Glue drips and fingers must be kept off the rails of a horizontal slide on a machine's bridge. A flat cover already closes the front; this part closes the back, top and bottom. One per machine, 60 a year.

Datum: centre of the beam's rear face; x along the beam, y up, z forward.

- The beam and slide bed are up to 156 mm high and stand between posts 558 mm apart.
- M4 threads in the rear face: x −240/0/240 at y ±55, and x −180/0/180 at y 20. The second row also holds a cable tray behind this part.
- The carriage passes along the beam, within y ±86. An arm on it reaches back over the beam and this part, with its underside at y 97.
- The front cover's inner face is at z 109 and reaches y ±70. The carriage comes out above and below it, so those gaps stay open.
- It carries no load beyond an occasional touch.

A plain channel does it: one back and two legs, so two bends. It is laser-cut and folded from 1.21 mm 5052-H32, which bends without cracking at an inside radius of one thickness.

Outside height is 183 mm. That leaves (183 − 2.4)/2 − 86 = 4.3 mm between carriage and leg, enough for the scatter of a folded part. The carriage's arm clears the top leg by 97 − 91.5 = 5.5 mm. The legs are 109.1 mm deep outside and end about 1 mm behind the plane of the front cover, so the carriage has its gap and the rails can't be seen from above. The length of 557 mm leaves 0.5 mm at each post.

Nine 4.5 mm holes match the beam's threads. Six screws hold the shroud, and the other three clamp it under the cable tray. The open edges at the front are broken, because a hand can reach them.

Fingers are kept off from behind, above and below, but not from the front: the gap beside each edge of the front cover is 90.3 − 70 = 20 mm, so a finger can reach the rails and be crushed by the carriage. The carriage needs that gap, so this part can't close it. A hand can also get to the gaps from the machine's open sides and from under the beam. Before the machine runs, it needs a guard all round, with a switch that stops the drives when the guard is opened. Both are asked of the machine's designer, and this part stays as it is. The guard is closed from the deck up, also underneath where it juts out past the cabinet, and has no opening that a finger fits through. The moving parts sweep 1040 × 860 mm and reach 1880 mm above the floor, so it measures 1200 × 1000 mm inside, with its roof at 2000 mm. Its switch opens both channels of the emergency stop, and the drives start again only after a reset. The stop button, the other buttons and the pendant lie on the deck, so they move to the guard's outside. Until guard and switch are fitted, a finger can still reach the rails, and the machine must not run.

CAD program (CadQuery, mm):

```python
"""Beam shroud. z = 0 is the outer face of its back, 1.21 mm behind the brief's datum; x and y are the brief's."""

import cadquery as cq


def both(size):
    return (-size / 2, size / 2)


def row(count, pitch):
    return [(k - (count - 1) / 2) * pitch for k in range(count)]


def grid(first, second):
    return [(a, b) for a in first for b in second]


SHEET = 1.21
FOLD = 2 * SHEET  # outside radius of a bend
CLEARANCE = {3: 3.4, 4: 4.5, 5: 5.5, 6: 6.6, 8: 9}
COVER_H = 56
BED_L = 558
BED_T = 15
BEAM_TUBE = (BED_L - 2, 152.4, 38.1, 6.35)
BEAM_BACK = BED_T + BEAM_TUBE[2]
SHROUD_W, SHROUD_HOLES = 183, grid(row(3, 240), both(110))
TRAY_SCREWS = grid(row(3, 180), [20])


def make_beam_shroud():
    height = BEAM_BACK + COVER_H
    inside = (
        cq.Workplane("XY", origin=(0, 0, SHEET))
        .box(BED_L + 1, SHROUD_W - 2 * SHEET, height, centered=(True, True, False))
        .edges("|X and <Z")
        .fillet(FOLD - SHEET)
    )
    return (
        cq.Workplane("XY")
        .box(BED_L - 1, SHROUD_W, height, centered=(True, True, False))
        .edges("|X and <Z")
        .fillet(FOLD)
        .cut(inside)
        .copyWorkplane(cq.Workplane("XY", origin=(0, 0, SHEET)))
        .pushPoints(SHROUD_HOLES + TRAY_SCREWS)
        .hole(CLEARANCE[4])
    )


result = make_beam_shroud()
```
